The head of our desk robot is hollow and split into a front and a rear half; this is the half. It doesn't turn. With both halves counted we need 4,000 a year.

Datum: shoulder axis on the centre line, y up. The neck stands between two frame plates whose inner faces are 8 mm in front of and behind the middle. Each has countersunk holes for 1.7 mm tapping screws at y −0.3, 2.8 mm either side of the centre. The shoulder servos leave 8.2 mm to each side. The torso's covers close round the neck up to y 10.5, with an opening 14.5 mm wide and 14.4 mm deep.

An adapter's plug, 6 mm thick, stands upright 15.4 mm in front of the middle and reaches y 21.5. The head must clear it and may rise to y 45. The robot weighs about 250 g and rolls over its head.

Both halves can come from one mould if each has a peg on one side and a socket on the other. Turned face to face, they then match. The peg is a cross of two ribs and the socket a tube, both 20 mm up and 4.5 mm off centre.

The plug's near side is 12.4 mm from the middle, so I make the head 22 mm across and it passes with at least 1.4 mm to spare. It rises to 32 mm in a round dome, which suits the roll.

The neck is 14 mm wide and 13.6 mm deep, and clears the servos by 1.2 mm a side. Two bosses in each half stand out to the frame plate at 8 mm and take the tapping screws in 1.35 mm pilots. Each half is screwed to its own plate, so the plates also hold the head shut and no screw shows.

It is ABS with 1.2 mm walls, but they thin to about 0.7 mm where the neck widens into the head, near y 12. That bears the roll: the robot's 2.5 N, sideways on the crown 20 mm higher, bends the neck there with 50 N mm. If one half took it alone, with a section modulus of about 21 mm³, it would see 2.4 MPa, and ABS yields near 40 MPa.

The part in CadQuery (millimetres):

```python
"""Head shell. Face and back of the head are one moulding; the neck is screwed between the frame plates.
Here x runs up from the shoulder axis, y across the head and z from the seam out to the frame plate."""

import math
import cadquery as cq

HEIGHT = 153
PILOT = 1.35
CASE_TOP = 8
SHOULDER_Y = 121
WALL, DRAFT, BOSS_DRAFT = 1.2, 3, 0.7
BOSS_D = 3.5
DOWEL_D, DOWEL_H, DOWEL_RIB, DOWEL_PLAY = 2.6, 1.5, 1, 0.2  # a cross in a tube locates two half shells
NECK_SCREWS = [(2.8, -0.3), (-2.8, -0.3)]
NECK_HALF, NECK_DEEP = 7, 6.8
HEAD = [(-3, NECK_HALF, NECK_DEEP, 4), (4, NECK_HALF, NECK_DEEP, 4), (10.5, NECK_HALF, NECK_DEEP, 3),
        (13.5, 10, 9.7, 2.3), (HEIGHT - SHOULDER_Y, 11, 11, 2)]
CROWN, HEAD_DOWELS = 14.5, (20, 4.5)


def section(x, half, high, n, slope, floor):
    """The outline across X at x, above floor and leaning in by slope. n: 2 an ellipse, 4 full."""
    rise = high - floor
    lean = min(slope * abs(rise), 0.6 * half)
    turns = [k * math.pi / 400 for k in range(401)]
    lifts = [math.sin(t) ** (2 / n) if 0 < k < 400 else 0 for k, t in enumerate(turns)]
    fine = [cq.Vector(x, (half - lean * r) * math.copysign(abs(math.cos(t)) ** (2 / n), math.cos(t)), floor + rise * r)
            for t, r in zip(turns, lifts)]
    run = [0]
    for a, b in zip(fine, fine[1:]):
        run.append(run[-1] + (b - a).Length)
    points = []
    for k in range(1, 12):
        s = run[-1] * k / 12
        i = sum(r <= s for r in run) - 1
        points.append(fine[i] + (fine[i + 1] - fine[i]) * ((s - run[i]) / (run[i + 1] - run[i])))
    ways = [cq.Vector(0, -lean, way * rise).normalized() * (run[-1] / 12) for way in (1, -1)]
    arch = cq.Edge.makeSpline([fine[0], *points, fine[-1]], tangents=ways, parameters=list(range(13)), scale=False)
    base = cq.Edge.makeLine(cq.Vector(x, -half, floor), cq.Vector(x, half, floor))
    return cq.Wire.assembleEdges([arch, base])


def domed(row, depth):
    """Rows that close a shell in a dome over depth."""
    x, half, high, n = row
    return [(x - depth * (1 - math.sqrt(1 - f * f)), half * f, high * f, n)
            for f in (1, 0.99, 0.97, 0.93, 0.87, 0.8, 0.7, 0.6, 0.5, 0.4, 0.3, 0.2, 0.12)]


def even(rows, count=22):
    """Rows at even steps, on curves that pass through the given ones and never overshoot them."""
    steps = [math.hypot(b[0] - a[0], max(abs(b[1] - a[1]), abs(b[2] - a[2]))) for a, b in zip(rows, rows[1:])]
    rates = [[(v - u) / h for u, v in zip(a, b)] for a, b, h in zip(rows, rows[1:], steps)]
    between = [[2 * p * q / (p + q) if p * q > 0 else 0 for p, q in zip(a, b)] for a, b in zip(rates, rates[1:])]
    slopes, out = [rates[0], *between, rates[-1]], []
    for i in range(count):
        s, k = i * sum(steps) / (count - 1), 0
        while k < len(steps) - 1 and s > steps[k]:
            s, k = s - steps[k], k + 1
        t, h = s / steps[k], steps[k]
        out.append([(1 + 2 * t) * (1 - t) ** 2 * a + t * (1 - t) ** 2 * h * p + t * t * (3 - 2 * t) * b + t * t * (t - 1) * h * q
                    for a, b, p, q in zip(rows[k], rows[k + 1], slopes[k], slopes[k + 1])])
    return out


def steepness(rows, k, column):
    a, b = rows[max(k - 1, 0)], rows[min(k + 1, len(rows) - 1)]
    return min(math.hypot(1, (b[column] - a[column]) / (b[0] - a[0])), 4)


def skin(rows, crown, inset=0.0):
    """A smooth solid along X that ends in a dome of height crown. With inset: the room inside, open at the first row."""
    if inset:
        rows = [(r[0], r[1] - inset * steepness(rows, k, 1), r[2] - inset * steepness(rows, k, 2), r[3]) for k, r in enumerate(rows)]
        end = (rows[-1][0] - inset, *rows[-1][1:])
        rows = [(rows[0][0] - 0.5, *rows[0][1:]), *rows[1:-1], end]
    rows = even([*rows[:-1], *domed(rows[-1], crown - inset)])
    slope, floor = math.tan(math.radians(DRAFT)), -0.3 if inset else 0
    return cq.Solid.makeLoft([section(*r, slope * steepness(rows, k, 1), floor) for k, r in enumerate(rows)])


def head_skin(inset=0.0):
    return cq.Workplane(obj=skin(HEAD, CROWN, inset))


def post(at, start, end, d):
    """A drafted boss or core pin along z: d across at start, wider toward end."""
    length = abs(end - start)
    wide = d / 2 + length * math.tan(math.radians(BOSS_DRAFT))
    return cq.Workplane(obj=cq.Solid.makeCone(d / 2, wide, length, cq.Vector(*at, start), cq.Vector(0, 0, end - start)))


def cross(grow=0.0):
    """The corners of a dowel's cross, with every side moved out by grow."""
    a, b = DOWEL_D / 2 + grow, DOWEL_RIB / 2 + grow
    return [(a, -b), (a, b), (b, b), (b, a), (-b, a), (-b, b),
            (-a, b), (-a, -b), (-b, -b), (-b, -a), (b, -a), (b, -b)]


def dowel(at, top):
    """A cross of two ribs, from the shell's wall at top to beyond the seam."""
    length = top + DOWEL_H
    return (
        cq.Workplane("XY", origin=(*at, -DOWEL_H))
        .polyline(cross()).close()
        .workplane(offset=length)
        .polyline(cross(length * math.tan(math.radians(0.5)))).close()
        .loft()
        .faces("<Z").edges().chamfer(0.3)
    )


def dowel_tube(at, top):
    """The tube that takes the other half's cross, cored to the wall."""
    bore = math.hypot(DOWEL_D, DOWEL_RIB)
    return post(at, 0, top, bore + DOWEL_PLAY + 2 * DOWEL_RIB).cut(post(at, top + 0.1, -0.1, bore))


screws = [(y, x) for x, y in NECK_SCREWS]
peg, socket = HEAD_DOWELS, (HEAD_DOWELS[0], -HEAD_DOWELS[1])
mid_wall = head_skin(WALL / 2)
shell = (
    head_skin()
    .cut(head_skin(WALL))
    .union(dowel(peg, 6))
    .union(mid_wall.intersect(dowel(peg, 12)))
    .union(mid_wall.intersect(dowel_tube(socket, 9.6)))
)
for at in screws:
    shell = shell.union(post(at, 2.5, NECK_DEEP - WALL / 2, BOSS_D))
pegs = (
    cq.Workplane("XY", origin=(0, 0, NECK_DEEP - WALL / 2))
    .pushPoints(screws)
    .circle((BOSS_D - 0.1) / 2)
    .extrude(CASE_TOP - (NECK_DEEP - WALL / 2))
)
pilots = cq.Workplane("XY").pushPoints(screws).circle(PILOT / 2).extrude(CASE_TOP)

result = shell.union(pegs).cut(pilots)
```
